Roof for an outdoor battery cabinet with a frame 920 mm wide and 1,400 mm deep. x counts from the middle, y from the frame's front.

- Shed rain over a 4 mm foam joint on the frame's top.
- Side panels: outer faces at x ±485, tops 25 mm below the roof's. Door and rear cover leave 6 mm free beyond the frame.
- Threaded M20 bosses at x ±440, y 20 and 1,380.
- M6 screws in 8 mm sleeves at x ±440, y 360 and 910, and at x 0, y 20 and 1,380.
- Two relief panels, centred at x ±255, y 310, each need 280 x 390 mm open. Each has three M5 screws, 110 mm apart, at y 102 and at y 518; a tapped beam lies under the rear row only.
- Breather M20 at x 0, y 62; vent M63 at x 0, y 300.
- Bear snow of 1 kN/m² and 0.05 bar from below.
- 500 a year.

Rain must not stand at the foam joint, so the roof is a shallow pan turned upside down. Its skirt is 24 mm deep. It hangs 18 mm below the frame's top and ends 1 mm above the side panels, flush with their faces at 970 mm wide. At front and rear it stands 4 mm beyond the frame, 2 mm of it play.

I punch and fold it from 2 mm DC01 sheet and powder-coat it. The corners are relieved, so the skirts fold without tearing.

The corner holes are 24 mm for M20 screws, and the sleeves' holes are 11 mm. That takes up the scatter of a welded frame.

Nothing lies under the relief panels' front screws, so the sheet itself must hold the thread. Plunged collars make it 4 mm long, five turns instead of two and a half. The rear holes are plain, 5.5 mm.

Gas lifts with 5,000 Pa x 0.84 x 1.32 m = 5.5 kN, shared by 16 screws: about 350 N each on average.

The model, in CadQuery:

```python
"""Roof. The origin is the middle of its top face, 700 mm behind the frame's front; the skirt points down."""

import cadquery as cq

FRAME_W = 920
FRAME_D = 1400
SIDES = (-1, 1)
CLEAR = {3: 3.4, 4: 4.5, 5: 5.5, 6: 6.6, 8: 9, 10: 11, 12: 13.5, 16: 18, 20: 22}  # clearance holes, ISO 273 medium, but for M16, where that has 17.5
COLLAR_H = {4: 1.5, 5: 2, 6: 2.4, 8: 3.4}  # of the plunged collars that give a thread in sheet the length of a nut
TUBE = 40
BAY = FRAME_W / 2 - TUBE  # half the clear width
POST_X = BAY + TUBE / 2
ROOF_T = 2
SKIN = 25
ROOF_SKIRT = 24
ROOF_PLAY, ROOF_HOLE = 2, 24  # between each end skirt and the frame, and round the M20 screws
PANEL_HOLE = 11
ROOF_SCREW_Y = (360, 910)  # two screws along each side of the roof; each end has one in its middle
VENT_X = 255
VENT_Y = 80
VENT_W = 350
VENT_L = 460
VENT_RIM = 35
VENT_R = 10
VENT_EDGE, VENT_PITCH = 22, 110
VENT_HOLES = {row: [(k * VENT_PITCH, y) for k in (-1, 0, 1)] for row, y in (("Front", VENT_EDGE), ("Rear", VENT_L - VENT_EDGE))}
VENT_SCREWS = {row: [(s * VENT_X + x, VENT_Y + y) for s in SIDES for x, y in holes] for row, holes in VENT_HOLES.items()}
BREATHER_Y = 62
BAY_VENT = 63
BAY_VENT_Y = 300


def fold(size, length, depth, t, r):
    """Sheet along Y with its face on z = 0 and two flanges folded down at the inside radius r."""
    base = cq.Workplane("XY", origin=(0, 0, -depth))
    outer = base.box(size, length, depth, centered=(True, True, False)).edges("|Y and >Z").fillet(r + t)
    inner = base.box(size - 2 * t, length, depth - t, centered=(True, True, False)).edges("|Y and >Z").fillet(r)
    return outer.cut(inner)


def pan(w, h, depth, t, r):
    """A panel with its face on z = 0 and four flanges folded back; corners relieved and butted."""
    relief = r + t + 0.5
    base = cq.Workplane("XY", origin=(0, 0, -depth))
    sides = base.pushPoints([(s * (w - t) / 2, 0) for s in SIDES]).rect(t, h).extrude(depth - relief)
    ends = base.pushPoints([(0, s * (h - t) / 2) for s in SIDES]).rect(w - 2 * t - 0.6, t).extrude(depth - relief)
    return (
        fold(h, w - 2 * relief, depth, t, r)
        .rotate((0, 0, 0), (0, 0, 1), 90)
        .union(fold(w, h - 2 * relief, depth, t, r))
        .union(sides)
        .union(ends)
    )


ROOF_SCREWS = [(s * POST_X, y - FRAME_D / 2) for s in SIDES for y in ROOF_SCREW_Y] + [(0, s * (FRAME_D - TUBE) / 2) for s in SIDES]
ROOF_WINDOW, ROOF_WINDOWS = (VENT_W - 2 * VENT_RIM, VENT_L - 2 * VENT_RIM), [(s * VENT_X, VENT_Y + (VENT_L - FRAME_D) / 2) for s in SIDES]
ROOF_COLLARS, ROOF_BEAM_HOLES = ([(x, y - FRAME_D / 2) for x, y in row] for row in VENT_SCREWS.values())

windows = (
    cq.Workplane("XY")
    .pushPoints(ROOF_WINDOWS)
    .rect(*ROOF_WINDOW)
    .extrude(-ROOF_T)
    .edges("|Z")
    .fillet(VENT_R)
)

roof = (
    pan(FRAME_W + 2 * SKIN, FRAME_D + 2 * (ROOF_PLAY + ROOF_T), ROOF_SKIRT, ROOF_T, r=ROOF_T)
    .cut(windows)
    .faces(">Z")
    .workplane(origin=(0, 0, 0))
    .rarray(2 * POST_X, FRAME_D - TUBE, 2, 2)
    .hole(ROOF_HOLE)
    .pushPoints(ROOF_SCREWS)
    .hole(PANEL_HOLE)
    .pushPoints(ROOF_COLLARS)
    .circle((5 + ROOF_T) / 2)
    .extrude(-(ROOF_T + COLLAR_H[5]))
    .pushPoints(ROOF_COLLARS)
    .hole(5)
    .pushPoints(ROOF_BEAM_HOLES)
    .hole(CLEAR[5])
    .pushPoints([(0, BREATHER_Y - FRAME_D / 2)])
    .hole(20.3)
    .pushPoints([(0, BAY_VENT_Y - FRAME_D / 2)])
    .hole(BAY_VENT + 0.3)
)

result = roof
```
